A laboratory furnace stands on a sheet-metal base full of electrics. This part closes the base's left end and carries half the load above. 60 a year.

Datum: furnace axis and base underside; y runs backward.
- Tub: ends at x = -263.5, 177 high. Back at y = 265; front at -303, rounded 61.5 at height 33, then sloping to -272.4.
- On top: deck, edge at x = -244; shell foot, from -247 to -265.
- M6 frame screws at x = -235, y = ±184, weight at most 108 × 9.81 / 4 = 265 N each. Ribs below, at y = -170 and 213, lead this to the casters.
- Shell tabs, 16 × 4, hang at x = -255.5, y = -212 and 200; M4 screws enter from outside at height 165, through 6 mm spacers welded inside the wall.
- Service access: 260 × 120 about y = 30, height 89; cover screws M4 on 282 × 110.
- Panel screws M4 at y/height -270/75.3 and -258.3/130.1, through bosses welded inside the wall, which reach 30.3 mm to the panel's end.
- 16 mm socket at 238/115.

This part is both an end wall and the ledge on which deck, frame and shell stand, so one sheet with a single bend does both jobs. It is laser-cut from 1.5 mm DC01, welded to the tub and powder-coated with it, threads masked.

The top flange is 40 mm wide: 18 mm for the shell's foot, 3 mm clear, and 19 mm under the deck. The ribs stand close to the frame screws, so the thin flange does not have to carry 265 N over a long span.

A thread cut in 1.5 mm sheet would hold an M6 screw by one and a half turns. The frame and cover screws therefore go into pressed-in nuts.

Bending and welding move the shell's tabs a little. Their slots are 18 × 6 mm, 1 mm free on every side, and the M4 screws pass through 5.5 mm holes. The service opening has 6 mm corner radii, and the cover's nuts sit 11 mm beyond its ends.

The model, in build123d:

```python
"""Base side left. Contactor, limiters and terminals face its opening"""

from math import cos, radians, sin, tan
from build123d import *

HALF = 265  # half the width, and the back's y
FLOOR_Z = 100
NOSE_Z = 133
BASE_TOP = 277
NOSE_Y, NOSE_R, SLOPE = -303, 60, 12
LEDGE_Y = NOSE_Y + (BASE_TOP - NOSE_Z) * tan(radians(SLOPE))
BASE_T = 1.5
SIDE_FLANGE_X = 225
CLEAR = {3: 3.4, 4: 4.5, 5: 5.5, 6: 6.6}
LOOSE_M4 = 5.5
CLINCH_HOLE = {3: 4.2, 4: 5.4, 6: 8.7}
SHELL_SCREW_YS, SHELL_SCREW_Z = (-212, 200), 265
TAB_W = 16
TAB_T = 4
TAB_PLAY = 2
SPACER_L = 6
TAB_X = HALF - BASE_T - SPACER_L - TAB_T / 2
GRIP_Y = 30
GRIP_Z = 225
GRIP_CUT, GRIP_STUDS = (97, 43), 109
SIDE_OPENING = (260, 120)
SIDE_HATCH_SCREWS = (282, 110)
WINDOW_W = 468
WINDOW_DOWN = 71
RIM_H = 10
PANEL_GAP = 0.8
PANEL_HOLD_YS = (-28, 28)
PANEL_W = WINDOW_W - 2 * PANEL_GAP
PANEL_NUT_DEEP = 12
POST_Y = 184
FRAME_BOLT_X = 235
REAR_Z = 189
CHILLER_SOCKET, CHILLER_SOCKET_D = (238, 215), 16  # in the left side
CUT = Mode.SUBTRACT
X, Y, Z = Vector(1, 0, 0), Vector(0, 1, 0), Vector(0, 0, 1)
FRONT = Plane((0, LEDGE_Y - WINDOW_DOWN * sin(radians(SLOPE)), BASE_TOP - WINDOW_DOWN * cos(radians(SLOPE))),
              x_dir=X, z_dir=(0, -cos(radians(SLOPE)), sin(radians(SLOPE))))
PANEL = FRONT.offset(-BASE_T - RIM_H)


def corners(size, at=(0, 0)):
    """The four places of a rectangular hole pattern."""
    return [(at[0] + i * size[0] / 2, at[1] + j * size[1] / 2) for i in (-1, 1) for j in (-1, 1)]


def sheet_section(plane, points, t, r, blends=()):
    """Section of a bent sheet: the metal lies left of the line through the points; r is the inside radius, but for the blends (point, radius)."""
    line = [Vector(p) for p in points]
    ways = [(b - a).normalized() for a, b in zip(line, line[1:])]
    pairs = list(zip([ways[0], *ways], [*ways, ways[-1]]))
    other = [p + Z.cross(a + b) * (t / (1 + a.dot(b))) for p, (a, b) in zip(line, pairs)]
    with BuildSketch(plane) as section:
        Polygon(*line, *reversed(other), align=None)
        for point, p, q, (a, b) in list(zip(points, line, other, pairs))[1:-1]:
            inner, outer = (q, p) if a.cross(b).Z > 0 else (p, q)
            radius = dict(blends).get(point, r)
            fillet(section.vertices().sort_by_distance(inner)[0], radius)
            fillet(section.vertices().sort_by_distance(outer)[0], radius + t)
    return section.sketch


def holes(plane, places, d, depth):
    """Holes that reach depth to both sides of the plane."""
    with BuildSketch(plane) as pattern:
        with Locations(*places):
            Circle(d / 2)
    extrude(pattern.sketch, depth, both=True, mode=CUT)


def tab_slots(plane, play, depth):
    """Slots for the shell's tabs, in a flange at +x"""
    with BuildSketch(plane) as slots:
        with Locations(*[(TAB_X, y) for y in SHELL_SCREW_YS]):
            Rectangle(TAB_T + play, TAB_W + play)
    extrude(slots.sketch, depth, both=True, mode=CUT)


BASE_H = BASE_TOP - FLOOR_Z
BASE_OUTLINE = [(LEDGE_Y, BASE_H), (NOSE_Y, NOSE_Z - FLOOR_Z), (NOSE_Y, 0), (HALF, 0), (HALF, BASE_H)]
SIDE_FLANGE_YS = (LEDGE_Y + 2.5 * BASE_T, HALF - 3 * BASE_T)
PANEL_NUTS = [PANEL.from_local_coords((-PANEL_W / 2, y, -PANEL_NUT_DEEP)) for y in PANEL_HOLD_YS]


def grip_holes(at):
    """The cut-out for a grip's pan, and its two studs. On the left they vanish in the service opening, whose cover carries the grip."""
    with BuildSketch() as pattern:
        with Locations(at):
            RectangleRounded(*GRIP_CUT, 2)
            with GridLocations(GRIP_STUDS, 0, 2, 1):
                Circle(CLEAR[4] / 2)
    return pattern.sketch


def make_base_side_right():
    bend_z = BASE_H - 2 * BASE_T
    with BuildPart() as side:
        with BuildSketch(Plane.YZ.offset(HALF - BASE_T)) as wall:
            Polygon(*BASE_OUTLINE, align=None)
            fillet(wall.vertices().sort_by_distance(BASE_OUTLINE[1])[0], NOSE_R + BASE_T)
            fillet(wall.vertices().group_by(Axis.Y)[0], 2 * BASE_T)
            split(bisect_by=Plane.XZ.offset(-bend_z))
            add(grip_holes((GRIP_Y, GRIP_Z - FLOOR_Z)), mode=CUT)
            with Locations(*[(y, SHELL_SCREW_Z - FLOOR_Z) for y in SHELL_SCREW_YS]):
                Circle(LOOSE_M4 / 2, mode=CUT)
        extrude(amount=BASE_T)
        flange = sheet_section(Plane.XZ.offset(-SIDE_FLANGE_YS[1]), [(HALF, bend_z - BASE_T), (HALF, BASE_H), (SIDE_FLANGE_X, BASE_H)], BASE_T, BASE_T)
        extrude(flange, SIDE_FLANGE_YS[1] - SIDE_FLANGE_YS[0], dir=-Y)
        tab_slots(Plane.XY.offset(BASE_H), TAB_PLAY, BASE_T)
        holes(Plane.XY.offset(BASE_H), [(FRAME_BOLT_X, -POST_Y), (FRAME_BOLT_X, POST_Y)], CLINCH_HOLE[6], BASE_T)
    return side.part


wall, middle = Plane.YZ.offset(-HALF), (GRIP_Y, REAR_Z - FLOOR_Z)
with BuildPart() as side:
    mirror(make_base_side_right(), Plane.YZ)
    with BuildSketch(wall):
        with Locations(middle):
            RectangleRounded(*SIDE_OPENING, 6)
    extrude(amount=BASE_T, mode=CUT)
    holes(wall, corners(SIDE_HATCH_SCREWS, middle), CLINCH_HOLE[4], BASE_T)
    holes(wall, [(at.Y, at.Z - FLOOR_Z) for at in PANEL_NUTS], LOOSE_M4, BASE_T)
    holes(wall, [(CHILLER_SOCKET[0], CHILLER_SOCKET[1] - FLOOR_Z)], CHILLER_SOCKET_D + 0.5, BASE_T)

result = side.part
```
